On a chocolate spinning machine, a loader frees a mould by squeezing this part toward the clamp that holds it, which slides a spring-loaded jaw 7 mm inward. Measured outward from the clamp's middle: the crossbar, 6.35 mm thick, and the clamp body on it both end at 28 mm, and the body is 42 mm high. The jaw's tongue comes down through a slot in the crossbar, 12.6 mm wide, and ends 0.4 mm below it with two M5 threads, 22 and 37 mm inward. This part is fixed there and must also keep the jaw from lifting. Two M5 screw heads, 8.5 mm across, hang under the crossbar at 20 mm outward and 20 mm to each side. The squeeze takes about 35 N. It gets chocolate on it and is washed. 320 a year.

The jaw is inside and the hand outside, so the handle passes under the crossbar and turns up beyond its end. One strip of 304 with one bend does that, laser cut, with no weld to clean.

The width of 25 mm is set from both sides. It is about twice the slot's width, so the strip bears on the crossbar and holds the jaw down with the 0.4 mm of play. And it passes between the two screw heads with 3 mm to spare on each side.

The grip leans outward 10 degrees and ends level with the clamp body's top. There are at least 33 mm between them for the fingers, and 26 when squeezed. At 4.76 mm thick, 35 N at the grip's end gives about 35 x 52 / 74 = 25 MPa beside the outer screw hole, so rough use won't bend it. Corners are rounded to 3 mm for the hand.

The model, in FreeCAD:

```python
"""Handle. Squeezed toward the clamp body with about 35 N, it frees the mould; it also keeps the jaw down on the crossbar.

x runs outward from the strip's inner end, which lies 46 inward of the clamp's middle, and z = 0 is the strip's underside.
HANDLE_FROM, HANDLE_KNEE and HANDLE_SCREWS are measured from the clamp's middle."""

import FreeCAD as App
import Part
from FreeCAD import Vector
from math import cos, radians, sin

CLEARANCE = {4: 4.5, 5: 5.5, 6: 6.6, 8: 9.0, 10: 11.0, 12: 14.0, 16: 16.5, 22: 22.5}
BAR_CORNER = 3
HANDLE_SCREWS = (-37, -22)
HANDLE_FROM, HANDLE_KNEE, HANDLE_UP, HANDLE_ANGLE, HANDLE_W, HANDLE_T, HANDLE_R = -46, 56, 46, 80, 25, 4.76, 5


def bent_section(legs, thickness, radius):
    """The section of a bent strip in the XZ plane. legs: straight, angle, straight ...; it starts along +x with its underside on z = 0."""
    at, heading, under, over = Vector(0, 0, 0), 0, [], []

    def up(angle):
        return Vector(-sin(radians(angle)), 0, cos(radians(angle)))

    for k, step in enumerate(legs):
        if k % 2 == 0:
            to = at + up(heading - 90) * step
            under.append(Part.makeLine(at, to))
            over.append(Part.makeLine(at + up(heading) * thickness, to + up(heading) * thickness))
        else:
            reach = radius + thickness if step > 0 else -radius
            centre, turns = at + up(heading) * reach, (heading, heading + step / 2, heading + step)
            under.append(Part.Arc(*[centre - up(a) * reach for a in turns]).toShape())
            over.append(Part.Arc(*[centre - up(a) * (reach - thickness) for a in turns]).toShape())
            heading += step
            to = centre - up(heading) * reach
        at = to
    start = Part.makeLine(Vector(0, 0, thickness), Vector(0, 0, 0))
    end = Part.makeLine(at, at + up(heading) * thickness)
    return Part.Face(Part.Wire(under + [end] + over[::-1] + [start]))


HANDLE_LEGS = [HANDLE_KNEE - HANDLE_FROM, HANDLE_ANGLE, HANDLE_UP]

section = bent_section(HANDLE_LEGS, HANDLE_T, HANDLE_R)
part = section.translated(Vector(0, -HANDLE_W / 2, 0)).extrude(Vector(0, HANDLE_W, 0))
across = [e for e in part.Edges if abs(e.Length - HANDLE_T) < 0.01]
part = part.makeFillet(BAR_CORNER, [e for e in across if e.CenterOfMass.x < 1 or e.CenterOfMass.z > HANDLE_UP])
for x in HANDLE_SCREWS:
    part = part.cut(Part.makeCylinder(CLEARANCE[5] / 2, HANDLE_T + 2, Vector(x - HANDLE_FROM, 0, -1)))

result = part
Part.show(result)
```
